A toy quadcopter's arm must click firmly into its open and folded positions, 108° apart, and leave either at roughly 1 N pushed 17 mm from the hinge. The part that does this sits still on the hinge's floor, on a 3.6 mm round stub, 1.8 mm high, with a 1.1 mm wide rib reaching 3.1 mm from the axis opposite the open arm; round it turns the arm's hub, with a track of 4.55 mm radius, a roof 2.9 mm above the floor and three notches 0.25 mm deep, at 54°, 198° and 306° anticlockwise from the arm. It works dry through many folds, and 800,000 are needed a year.

Acetal slides well on other plastics and springs back after many bends, and moulding makes this small shape in one shot.

Two curved fingers reach opposite ways from one root, with bumps at 126° from it. Both bumps rest in notches at each end of the fold, so the side forces partly balance. Unbent, the bumps stand at 4.95 mm radius: 0.15 mm of preload in a notch and 0.4 mm of bending on the track.

Each finger is 0.8 mm thick with about 7.1 mm free. As a straight beam that gives 3 × 0.8 × 0.4 / (2 × 7.1²) = 0.95 % strain, and somewhat more in the curve, which acetal bears. Fillets of 0.5 mm ease the root.

At 2.7 mm high, the fingers stay 0.2 mm under the hub's roof and do not carry the arm. A keyed ring fits the stub, and four crush ribs take out its backlash. The release force depends on friction and needs a test.

The model, in OpenSCAD:

```openscad
// Detent.

$fn = 96;

FOLD = 108;  // anticlockwise, until the beam lies against the body
ARM_WALL = 1;
BELLY_WALL = 1;
ARM_SEAM = 18.7;
PLAY = 0.2;  // running play of moulded pieces
// crush ribs are this much tight, in a hole that is as much too wide
CRUSH = 0.1;
CRUSH_RIB_R = 0.35;
BELLY_Z = 13.8;
FLOOR_Z = BELLY_Z + BELLY_WALL;
// stub and rib that the detent is keyed on
KEY_D = 3.6;
KEY_RIB_W = 1.1;
KEY_RIB_R = 3.1;
HUB_DECK_Z = ARM_SEAM - ARM_WALL;  // roof of the detent's room
DETENT_H = HUB_DECK_Z - FLOOR_Z - PLAY;  // the fingers stay clear of the hub's deck
DETENT_RING_R = 2.55;
DETENT_RING_H = 1.5;
DETENT_ROOT = 180;
DETENT_ROOT_W = 2.8;
DETENT_ROOT_FILLET = 0.5;
FINGER_R = 3.9;
FINGER_T = 0.8;
FINGER_SWEEP = 180 - FOLD / 2;  // the bumps lie one fold apart, and use the middle notch in turn
TRACK_R = 4.55;
NOTCH_DEPTH = 0.25;
DETENT_PRELOAD = 0.15;
BUMP_TIP = 0.4;
BUMP_H = 0.8;
BUMP_FLANK = 65;
eps = 0.01;

function lean(height, angle) = height * tan(angle);

function arc(r, from, to, steps = 96) =
    [for (i = [0 : steps]) let (a = from + (to - from) * i / steps) r * [cos(a), sin(a)]];

// A round rib along z, with a lead-in at z0.
module crush_rib(z0, z1) {
    rotate_extrude()
        polygon([[0, z0], [0.1, z0], [CRUSH_RIB_R, z0 + 0.6], [CRUSH_RIB_R, z1], [0, z1]]);
}

module key_outline(play) {
    circle(r = KEY_D / 2 + play);
    rotate(DETENT_ROOT)
        translate([0, -KEY_RIB_W / 2 - play])
            square([KEY_RIB_R + play, KEY_RIB_W + 2 * play]);
}

// A blunt wedge, its tip at the origin and pointing to +x.
module bump_outline() {
    half = BUMP_TIP / 2;
    foot = half + lean(BUMP_H, 90 - BUMP_FLANK);
    polygon([[0, -half], [0, half], [-BUMP_H, foot], [-BUMP_H, -foot]]);
}

// Both fingers in one arc with round ends.
module finger_outline() {
    reach = FINGER_SWEEP + 8;
    from = DETENT_ROOT - reach;
    to = DETENT_ROOT + reach;
    polygon(concat(
        arc(FINGER_R + FINGER_T / 2, from, to),
        arc(FINGER_R - FINGER_T / 2, to, from)
    ));
    for (a = [from, to])
        rotate(a) translate([FINGER_R, 0]) circle(d = FINGER_T);
}

module detent_outline() {
    // fillets where the root meets the fingers
    offset(r = -DETENT_ROOT_FILLET) offset(delta = DETENT_ROOT_FILLET) {
        finger_outline();
        rotate(DETENT_ROOT)
            translate([0, -DETENT_ROOT_W / 2])
                square([FINGER_R, DETENT_ROOT_W]);
    }
    for (side = [1, -1])
        rotate(DETENT_ROOT + side * FINGER_SWEEP)
            translate([TRACK_R + NOTCH_DEPTH + DETENT_PRELOAD, 0])
                bump_outline();
}

// An acetal spring, drawn with its preload into the notches
module detent() {
    difference() {
        union() {
            linear_extrude(DETENT_H) detent_outline();
            cylinder(r = DETENT_RING_R, h = DETENT_RING_H);
        }
        translate([0, 0, -eps])
            linear_extrude(DETENT_H + 2 * eps) key_outline(CRUSH / 2);
    }
    // crush ribs beside the key's rib and its stub take out the backlash
    flank = (KEY_RIB_W - CRUSH) / 2 + CRUSH_RIB_R;
    bore = (KEY_D - CRUSH) / 2 + CRUSH_RIB_R;
    rotate(DETENT_ROOT)
        for (p = [[KEY_RIB_R - 0.5, flank], [0, bore]], side = [1, -1])
            translate([p[0], side * p[1], 0])
                crush_rib(0, DETENT_RING_H);
}

detent();
```
